Four legs carry a round oil drum above two steel beams, outdoors, on a transformer. That makes 1,200 legs a year.

Datum: the beam's top face, which is 80 mm wide. The drum lies across the pair, its axis 447 mm above the datum; it is 460 mm across, with a 3 mm wall. Each leg stands upright with its centreline 177 mm to the side of the drum's axis.

Reckon with 230 kg for drum, fittings and hot oil. On the road the same load may act sideways, square to the drum's axis, which is just under 600 N a leg. Nothing hollow may fill with water.

Sideways load decides the section. 600 N at the drum, about 300 mm up, bends the leg by 180 N m. A box section of 40 × 80 mm with a 4 mm wall and rounded corners has 10,700 mm³ across its narrow way, so it sees 17 MPa. Its 80 mm side matches the beam's width, which gives a full weld at the foot.

It is mild steel S235, sawn from stock hollow section. The foot is cut square. The top is cut at 50°, because at 177 mm from its axis the drum's surface slopes by that much. On its centreline the leg is 300 mm high. The flat cut touches the drum in the middle and stands about 2 mm off at its edges, which the weld fills.

A 6 mm hole, 12 mm above the foot on the side under the drum, vents the hollow and drains it down to the hole's lower edge, 9 mm up.

CAD program (FreeCAD, mm):

```python
"""Leg. An upright box section, bevelled toward -x to lie on the drum."""

from math import cos, radians, tan
import FreeCAD as App
import Part
from FreeCAD import Vector

FIN_Z1 = 1260
NECK_H = 35
RIM_T = 15
NECK_Z = FIN_Z1 - 1
RIM_Z = NECK_Z + NECK_H
STOP = 6
COVER_T = 10
COVER_Z = RIM_Z + RIM_T + STOP
TOP_Z = COVER_Z + COVER_T
DRUM_Z = 1862
DRUM_R = 230
BEAM = 80
PAD_T = 10
BEAM_Z = TOP_Z + PAD_T
LEG_X, LEG_W, LEG_BEVEL = 177, 40, 50
LEG_T, LEG_VENT_D, LEG_VENT_Z = 4, 6, 12
LEG_H = DRUM_Z - BEAM_Z - BEAM - DRUM_R / cos(radians(LEG_BEVEL)) + LEG_X * tan(radians(LEG_BEVEL))


def rounded_bar(width, depth, height, radius):
    """An upright bar, centred on the z axis, with rounded corners."""
    bar = Part.makeBox(width, depth, height, Vector(-width / 2, -depth / 2, 0))
    return bar.makeFillet(radius, [e for e in bar.Edges if e.BoundBox.ZLength > height / 2])


bevel = radians(LEG_BEVEL)
outside = rounded_bar(LEG_W, BEAM, LEG_H + LEG_W, 2 * LEG_T)
hollow = rounded_bar(LEG_W - 2 * LEG_T, BEAM - 2 * LEG_T, LEG_H + LEG_W, LEG_T)
leg = outside.cut(hollow)

# all that lies above the bevel
rise = LEG_W * tan(bevel)
above = Part.Face(Part.makePolygon([
    Vector(-LEG_W, -BEAM, LEG_H - rise),
    Vector(LEG_W, -BEAM, LEG_H + rise),
    Vector(-LEG_W, -BEAM, LEG_H + rise),
    Vector(-LEG_W, -BEAM, LEG_H - rise),
])).extrude(Vector(0, 2 * BEAM, 0))
leg = leg.cut(above)

# it vents and drains the hollow
vent = Part.makeCylinder(LEG_VENT_D / 2, LEG_W, Vector(0, 0, LEG_VENT_Z), Vector(-1, 0, 0))
result = leg.cut(vent)
Part.show(result)
```
